Two sloping braces hold up the crossbeam of a solar tracker. At the foot of the mast, each brace's lower end is bolted between two of these parts. Sizes are from the bolt's axis.

- The mast's flat side stands 50 mm behind the axis, and the mast's foot plate lies 47 mm below it. The part joins both.
- A weld runs along the corner between mast and plate.
- An M16 bolt with 30 mm washers passes through the pair.
- The brace rises away from the mast at 26.7°. It pushes with up to 25 kN, shared by the pair, and pulls with up to 15.
- The foot plate reaches 45 mm out from the mast.
- Rain and frost, no upkeep.
- Four go into each tracker, so 1200 a year.

Four flat plates a tracker need no tool: they are laser-cut from 8 mm S355, tumbled, then welded to the mast and galvanised with it.

The plate fills the corner, so it is held on two sides. Its seam on the mast runs from 39 mm below the bolt to 35 above. The brace's push meets the mast 50 x tan 26.7° = 25 mm below the bolt, inside that seam, so it presses the lug onto the mast with little bending.

Each lug takes 12.5 kN. On the bolt that is 12500 / (16 x 8) = 98 MPa. The end is rounded at 28 mm about the 17.5 mm hole, which leaves 19 mm of steel around it and seats the whole washer.

The heel is cut off by 8 x 8 mm. Without that, the lug would stand on the weld between mast and foot plate, and zinc would be caught in the corner.

The model, in build123d:

```python
"""Foot lug."""

from math import acos, atan2, degrees, hypot
from build123d import *

DRIVE_Z = 1420
RING_TOP = 116
TOP_PLATE_T = 12
SPOOL_Z = DRIVE_Z + RING_TOP + TOP_PLATE_T
SPOOL_FLANGE_T = 22
SPOOL_H = 80
SPOOL_PLATE_T = 20
FOOT_T = 15
FOOT_Z = SPOOL_Z + SPOOL_FLANGE_T + SPOOL_H + SPOOL_PLATE_T
MAST_Z = FOOT_Z + FOOT_T
MAST_W = 150
BRACE_LOW = (125, 1732)
LUG_T = 8
CLEAR = {2: 2.2, 3: 3.2, 4: 4.5, 5: 5.5, 6: 6.6, 8: 9, 10: 11, 12: 13.5, 16: 17.5}


def lug_outline(r, *points):
    """A round end about the origin, with tangents to the first and last of the corners, which run anticlockwise."""
    touch = [Vector(r, 0).rotate(Axis.Z, degrees(atan2(y, x) + side * acos(r / hypot(x, y))))
             for (x, y), side in ((points[0], -1), (points[-1], 1))]
    with BuildSketch() as outline:
        with BuildLine():
            sides = Polyline(touch[0], *points, touch[1])
            TangentArc(touch[1], touch[0], tangent=sides % 1)
        make_face()
    return outline.sketch


back, floor = MAST_W / 2 - BRACE_LOW[0], MAST_Z - BRACE_LOW[1]
with BuildPart() as p:
    extrude(lug_outline(28, (back, 35), (back, floor + 8), (back + 8, floor), (back + 35, floor)), LUG_T)
    Hole(CLEAR[16] / 2)

result = p.part
```
